The drone stands on two of these, one along each edge of its battery tray. The tray is 3 mm thick, with 4.5 mm holes 222 mm apart on the line of each piece. Above each hole stands a post with an M4 thread, 11 mm deep.

Battery straps and screw heads hang up to 3 mm below the tray and must stay clear of stones and stubble, so keep the tray at least 15 mm off the ground. The fixings must not touch the ground either, and must come out from below.

Worst case is a 5 g landing of the 24 kg aircraft with one piece on a stone at mid-length: 1,180 N. Expect mud and rain. We use 60 a year.

I choose 20 mm square 6061 tube with a 1.5 mm wall: it gives the ground clearance and the bending strength in one sawn length.

Between the posts the stone causes 1,180 x 222 / 4 = 65 N m. The section modulus is 637 mm³, so the stress is 103 MPa, against a yield of 240, without counting on the tray's help. The screw holes lie under the posts, where there is hardly any bending.

At 238 mm the bar reaches 8 mm past each screw. The top wall has 4.5 mm holes. The bottom wall has 8.5 mm holes in line with them, which let a 7 mm screw head and its key through. The head then sits inside on the top wall, well off the ground, and an M4 x 12 still has 7.5 mm in the post.

Both hole patterns are drilled in one jig. The tube stays bare: 6061 stands rain, and the part will be scratched anyway.

The part in build123d (millimetres):

```python
"""Skid."""

import math
from build123d import *

CLEAR = {3: 3.4, 4: 4.5, 5: 5.5}
ACCESS_HOLE = 8.5  # lets an M4 screw and its driver through
SKID, SKID_LENGTH, SQUARE_WALL = 20, 238, 1.5
BOX_POST_Y = 111
UP = (Align.CENTER, Align.CENTER, Align.MIN)


def polar(r, angle, side=0):
    """The point at radius r, so far to the left of that direction."""
    a = math.radians(angle)
    return r * math.cos(a) - side * math.sin(a), r * math.sin(a) + side * math.cos(a)


def square_tube(size, x0, x1, top=(), bottom=(), side=(), screw=4, mitre=0):
    """Along x. Screw holes in the top and in the -y wall, access holes in the bottom."""
    with BuildPart() as tube:
        with BuildSketch(Plane.YZ.offset(x0 - size)):
            Rectangle(size, size)
            Rectangle(size - 2 * SQUARE_WALL, size - 2 * SQUARE_WALL, mode=Mode.SUBTRACT)
        extrude(amount=x1 - x0 + 2 * size)
        for x, angle in ((x0, -mitre), (x1, 180 + mitre)):
            split(bisect_by=Plane((x, 0, 0), z_dir=(*polar(1, angle), 0)))
        for places, d, turn in ((top, CLEAR[screw], 0), (bottom, ACCESS_HOLE, 180), (side, CLEAR[4], 90)):
            for x in places:
                with Locations(Pos(x, 0, 0) * Rot(turn, 0, 0)):
                    Cylinder(d / 2, size, align=UP, mode=Mode.SUBTRACT)
    return tube.part


SKID_TUBE = dict(size=SKID, x0=-SKID_LENGTH / 2, x1=SKID_LENGTH / 2, top=(-BOX_POST_Y, BOX_POST_Y), bottom=(-BOX_POST_Y, BOX_POST_Y))

result = square_tube(**SKID_TUBE)
```
